A transfer cart of 2,000 kg payload has a box girder along each side. This part is the girder's inner wall; 120 are needed a year. Heights are from the floor, lengths from the cart's middle.

- Fits between end plates at ±985 mm, under a top plate at 340 mm; lower edge at 100 mm.
- Five 80 x 80 mm cross beams butt against it, tops at 340 mm.
- The drive axle crosses at +615 mm, 145 mm up. Its bearing box sits in an inverted 90° V of two legs. Their upper faces lie 115 mm from the axle, and they are 100 mm wide, centred on this wall.
- An M16 nut lies on each leg, 100 mm down the slope from the axle's square line, in the plane of the wall. It needs a spanner.
- The bearing box pushes up with as much as 10 kN.
- Cables pass at -850 and +900 mm, 245 mm up, in grommets for 40 mm holes.
- Indoor use.

The wall has to carry the bearing box's push into the beams and top plate, and still let a spanner reach two nuts that lie in its own plane. I make it one laser-cut plate of S355, 10 mm thick, 1,970 mm long and 240 mm high.

A V notch takes the seat legs along their upper faces, except beside the nuts, so the 10 kN enters through long welds. The notch's peak is at 145 + 115 x √2 = 308 mm, which leaves 32 mm of plate under the top plate. The welded seat and the top plate bridge this weak place.

Beside each leg the notch widens into a window 45 mm deep and 70 mm long. An M16 nut is 24 mm across flats, so a spanner passes on both sides of it. Two 40 mm holes take the grommets. All openings come from the same cut, and the plate needs no machining.

The model, in CadQuery:

```python
"""Inner web."""

import cadquery as cq

TOP, SKIRT = 350, 100  # top face and lower edge above the floor
PLATE = 10
UNDER = TOP - PLATE
END = 995  # outer face of the end plates
INNER_END = END - PLATE
BUSH_Y, BUSH_Z, BUSH_HOLE = (-850, 900), 245, 40  # cable bushes in the inner webs
WHEEL_D = 290
AXLE_Y = 615
AXLE_Z = WHEEL_D / 2
SEAT = 95
SEAT_T = 20
SEAT_BOLT, WINDOW = 100, 45  # bolt down the slope, and the window for its nut
INNER_WINDOW = 70  # these nuts lie in the plane of the web, and a spanner passes on both sides of them


def girder_outline(window):
    """A web of the side girders, with the notch for the V seats and the windows for their nuts."""
    reach = SEAT + SEAT_T
    seat = cq.Plane(origin=(AXLE_Y, AXLE_Z, 0), xDir=(1, 1, 0), normal=(0, 0, 1))
    notch = cq.Workplane(seat).moveTo(-reach, -reach).rect(4 * reach, 4 * reach).extrude(PLATE)
    windows = (
        cq.Workplane(seat)
        .moveTo(reach + WINDOW / 2, -SEAT_BOLT)
        .rect(WINDOW, window)
        .moveTo(-SEAT_BOLT, reach + WINDOW / 2)
        .rect(window, WINDOW)
        .extrude(PLATE)
    )
    return (
        cq.Workplane("XY")
        .moveTo(-INNER_END, SKIRT)
        .rect(2 * INNER_END, UNDER - SKIRT, centered=False)
        .extrude(PLATE)
        .cut(notch)
        .cut(windows)
    )


bushes = (
    cq.Workplane("XY")
    .pushPoints([(y, BUSH_Z) for y in BUSH_Y])
    .circle(BUSH_HOLE / 2)
    .extrude(PLATE)
)

web = girder_outline(INNER_WINDOW).cut(bushes)

result = web
```
